Inside a motor's aluminium end shield, the outer ring of a 100 mm ball bearing must stay clamped in its seat from cold up to 125 °C, so that it neither creeps nor shifts. The ring is 25 mm wide, spans 82 to 100 mm across at its face and stands 0.2 mm out of the boss; four M5 threads lie round it on a 115 mm circle at 45°. The bearing's inner ring and the shaft turn inside 63 mm, the winding leaves 8.5 mm behind the bearing's face, and the shield's room is 157 mm wide. One goes in each of 2,400 motors a year.

A flat ring does the job, so it is laser-cut from 3 mm S235, tumbled and zinc-plated; 2,400 a year doesn't need a stamping die. It is 130 mm outside with an 86 mm bore, so it covers 7 mm of the bearing's outer ring all round and stays well clear of the turning parts.

The plate works as a spring. The screws pull it down past the 0.2 mm by which the bearing stands out, so it dishes and presses on the ring, with an estimated 3 kN still to be tested. From 20 to 125 °C the aluminium grows over the steel by 25 × 12 × 10⁻⁶ × 105 = 0.03 mm, which leaves most of the 0.2. Plate and M5 pan heads take 6.7 of the 8.5 mm.

CAD program (CadQuery, mm):

```python
"""Bearing retainer."""

import cadquery as cq

RETAINER_D, RETAINER_BORE, RETAINER_T, RETAINER_HOLE = 130, 86, 3, 5.5

retainer = (
    cq.Workplane("XY")
    .circle(RETAINER_D / 2)
    .circle(RETAINER_BORE / 2)
    .extrude(RETAINER_T)
    .faces(">Z")
    .workplane(origin=(0, 0, RETAINER_T))
    .polarArray(57.5, 45, 360, 4)
    .hole(RETAINER_HOLE)
)

result = retainer
```
